Design the rear closure of a cylindrical bowl in which wafers are rinsed and dried. It meets the bowl's shell, 289 mm outside with a 2 mm wall, at the shell's rear edge, from which all depths count. A central hub has a step of 160 mm diameter whose front face lies at 34 mm and must end flush with the inside. The bowl's axis falls 10° toward this closure. Below, a drain trough joins on: its opening is 38 mm wide with 8.5 mm corners and runs back to 18 mm, and its end wall to 22 mm. The rotor, 264 mm across, ends at 15 mm, and its 60 mm boss at 20 mm. Water, dilute peroxide and warm nitrogen touch the inside, which must drain and have no crevices. There is no pressure to speak of. Yearly need: 200.

A flat disc welded into the shell would leave a square inner corner with the weld in it, just where water collects. I spin a dish from 2 mm 316L instead. The wall turns into the floor with a 20 mm inside radius, and the joint to the shell becomes a plain butt weld between equal walls, out on the straight skirt. Spinning needs only a former, which suits 200 a year.

The dish is 285 mm inside and 34 mm deep. That leaves 10.5 mm round the rotor and 14 mm behind its boss. A 160.2 mm hole takes the hub's step with 0.1 mm all round, so the hub centres itself before welding.

The drain opening is cut through the wall at the bottom, 38 mm wide and 18 mm long from the rim. The bend begins at 14 mm, so the last 4 mm of the opening and the trough's end wall lie on it, and there the trough must be shaped to a double curve.

I accept that because a tighter bend does not drain fully. A 12 mm radius would keep the trough on the straight skirt, but with the axis falling 10° to the rear, the lowest point would lie in the bend at 24 mm, 0.9 mm below the opening's rear edge, and a shallow puddle would stay there. The 20 mm radius brings the lowest point to 17.5 mm, inside the opening. I ask the trough's designer to raise its rear end to meet the bend, over the last 8 mm and by up to 1.5 mm. In the program the end of SUMP_SPAN is fixed at 234; if it followed the radius, the opening would shrink to 10 mm and the puddle would stay.

The part in FreeCAD (millimetres):

```python
"""Bowl back. A spun dish, butt-welded to the shell.

The origin is in the middle of the rim that meets the shell, and the dish runs toward -z.
SHELL_END, BOWL_END and SUMP_SPAN are depths from the front of the machine's door, 212 ahead of that rim.
"""

import math

import FreeCAD as App
import Part
from FreeCAD import Vector

BOWL_R, BOWL_T, BOWL_CORNER = 142.5, 2, 20  # this corner puts the tilted bowl's lowest point inside the drain opening
BOWL_OUT = BOWL_R + BOWL_T
SHELL_END = 212
BOWL_END = 246
HUB_STEP_D = 160
SUMP_W = 46
SUMP_SPAN = (130, 234)  # its end runs 8 past the start of the bend
SUMP_WALL = 4
SUMP_CORNER = 8.5


def sump_slot(depth, length):
    """The drain opening in the bottom of the bowl's wall, for a piece whose origin lies at that depth from the door's front."""
    width = SUMP_W - 2 * SUMP_WALL
    height = SUMP_SPAN[1] - SUMP_SPAN[0] - 2 * SUMP_WALL
    bottom = depth - SUMP_SPAN[1] + SUMP_WALL
    box = Part.makeBox(width, length, height, Vector(-width / 2, -length, bottom))
    corners = [e for e in box.Edges if e.BoundBox.YLength > length / 2]
    return box.makeFillet(SUMP_CORNER, corners)


floor = SHELL_END - BOWL_END
hub_r = HUB_STEP_D / 2 + 0.1
bend_x, bend_z = BOWL_R - BOWL_CORNER, floor + BOWL_CORNER


def bend(radius):
    """The quarter arc of the bowl's corner, from the wall to the floor."""
    d = radius * math.sqrt(0.5)
    return Part.Arc(
        Vector(bend_x + radius, 0, bend_z),
        Vector(bend_x + d, 0, bend_z - d),
        Vector(bend_x, 0, bend_z - radius),
    ).toShape()


inner = bend(BOWL_CORNER)
outer = bend(BOWL_CORNER + BOWL_T)
hub_edge = Part.makePolygon([
    Vector(bend_x, 0, floor),
    Vector(hub_r, 0, floor),
    Vector(hub_r, 0, floor - BOWL_T),
    Vector(bend_x, 0, floor - BOWL_T),
])
rim = Part.makePolygon([
    Vector(BOWL_OUT, 0, bend_z),
    Vector(BOWL_OUT, 0, 0),
    Vector(BOWL_R, 0, 0),
    Vector(BOWL_R, 0, bend_z),
])
section = Part.Face(Part.Wire([inner] + hub_edge.Edges + [outer] + rim.Edges))

bowl = section.revolve(Vector(0, 0, 0), Vector(0, 0, 1), 360)
result = bowl.cut(sump_slot(SHELL_END, BOWL_OUT + 1)).removeSplitter()
Part.show(result)
```
